Design the upper end piece of a drone's leg. It joins a beam under the belly to a tubular coupling on the leg. Datum: the coupling's top face, measured along the leg.

- Below: the coupling has an 18.1 mm bore, with an inner shoulder 22 mm down and a 4.1 mm cross hole 11 mm down. The leg is taken off here for repair.
- Above: the beam's upright web is 8 mm thick, with 4.1 mm holes on the leg's axis at 47 and 68 mm. The web's rounded end reaches down to 38 mm. All cross holes are square to the web.
- Hard landing: 210 N along the leg, with 62 N m of bending and 27 N m of twist at the datum. At the web's holes, 42 N m acts in the web's plane and 51 N m across it.
- M4 bolts throughout; mud and rain.
- 400 a year.

A round spigot at one end and a fork at the other suit bar stock, so I turn the piece in 6061 and mill the fork.

The spigot is 18 mm, solid, and 21.5 mm long, which stops it 0.5 mm above the coupling's inner shoulder. It therefore seats on the coupling's top face, where the body steps up to 26 mm. There 62 N m on a solid 18 mm section gives 108 MPa.

The fork's slot is 8.1 mm wide, with a flared mouth to find the web. It starts 34 mm up, 4 mm clear of the web's end, and has rounded corners at its root. The two bolts are 21 mm apart, so 42 N m loads each with 2 kN. On two tines of 6.95 mm that is a bearing pressure of about 35 MPa. Flats seat the bolts, but their clamping can't be relied on: to make the tines act as one takes 3.5 kN of friction on each face of the web, and two M4 bolts give about 2 kN at best. So each tine has to bear its half of the 51 N m across the web by itself. A 22 mm body with flats 18 mm apart would leave tines of 4.95 mm with some 400 MPa on them, and 6061-T6 yields at 276 MPa: the fork could bend for good in a hard landing. The body above the spigot is therefore 26 mm, with its flats 22 mm apart: the tines bear 175 MPa even if they bend separately, and 227 MPa through a bolt's hole. The fork's bolts are M4 x 30, which pass the 22 mm and a 5 mm lock nut with 3 mm to spare.

The part in build123d (millimetres):

```python
"""Leg socket. z runs up the leg; the datum, the coupling's top face, is at z = 315."""

from functools import cache
from build123d import *

CUT = Mode.SUBTRACT
Y = Vector(0, 1, 0)
FITTED = 4.1
LEAD_IN = 0.5  # the chamfer on the spigot's end
CUTTER_R = 3.5
STRUT_D = 18
STRUT_L = 291
COUPLING = (271, 315)
CROSS_BOLT = 304
COUPLING_STOP = (15, 2)
SOCKET_D, SOCKET_TOP, FORK_FROM, FORK_BOLTS, FORK_FLATS = 26, 392, 349, (362, 383), 22  # the tines are thick enough to bend separately
WEB_T = 8


def peg(d, start, way, length, mode=Mode.ADD):
    """A cylinder from start along way, added to the piece being built."""
    add(Solid.make_cylinder(d / 2, length, Plane(origin=start, z_dir=way)), mode=mode)


def hole(d, start, way, length):
    peg(d, start, way, length, CUT)


def both(half):
    return -half, half


def lathe(points):
    """The solid of revolution about z of an outline of (radius, z)."""
    with BuildPart() as part:
        with BuildSketch(Plane.XZ):
            with BuildLine():
                Polyline(*points, close=True)
            make_face()
        revolve(axis=Axis.Z)
    return part.part


def outline(points, radius=0, inset=0):
    """A polygon, drawn in by inset, with its corners rounded."""
    with BuildSketch() as sketch:
        with BuildLine():
            Polyline(*points, close=True)
        make_face()
        if inset:
            offset(amount=-inset, kind=Kind.INTERSECTION)
        if radius:
            fillet(sketch.vertices(), radius)
    return sketch.sketch


SOCKET_FOOT = STRUT_L + COUPLING_STOP[1] + 0.5
SOCKET_PROFILE = [(0, SOCKET_FOOT), (STRUT_D / 2 - LEAD_IN, SOCKET_FOOT), (STRUT_D / 2, SOCKET_FOOT + LEAD_IN), (STRUT_D / 2, COUPLING[1]), (SOCKET_D / 2, COUPLING[1]), (SOCKET_D / 2, SOCKET_TOP - 1), (SOCKET_D / 2 - 1, SOCKET_TOP), (0, SOCKET_TOP)]


def fork_cuts():
    """The slot for the beam's web, with its lead-in, and the flats for the bolts."""
    half = WEB_T / 2 + 0.05
    with BuildSketch(Plane.YZ) as cuts:
        with Locations((0, FORK_FROM)):
            RectangleRounded(2 * half, 60, CUTTER_R, align=(Align.CENTER, Align.MIN))
        add(outline([(-half, SOCKET_TOP - 2), (half, SOCKET_TOP - 2), (half + 4, SOCKET_TOP + 10), (-half - 4, SOCKET_TOP + 10)]))
        with Locations(*((y, FORK_FROM + 3) for y in both(FORK_FLATS / 2 + 5))):
            RectangleRounded(10, 60, CUTTER_R, align=(Align.CENTER, Align.MIN))
    return cuts.sketch


@cache
def make_leg_socket():
    with BuildPart() as part:
        add(lathe(SOCKET_PROFILE))
        extrude(fork_cuts(), amount=SOCKET_D, both=True, mode=CUT)
        for z in (CROSS_BOLT, *FORK_BOLTS):
            hole(FITTED, (0, -20, z), Y, 40)
    return part.part


result = make_leg_socket()
```
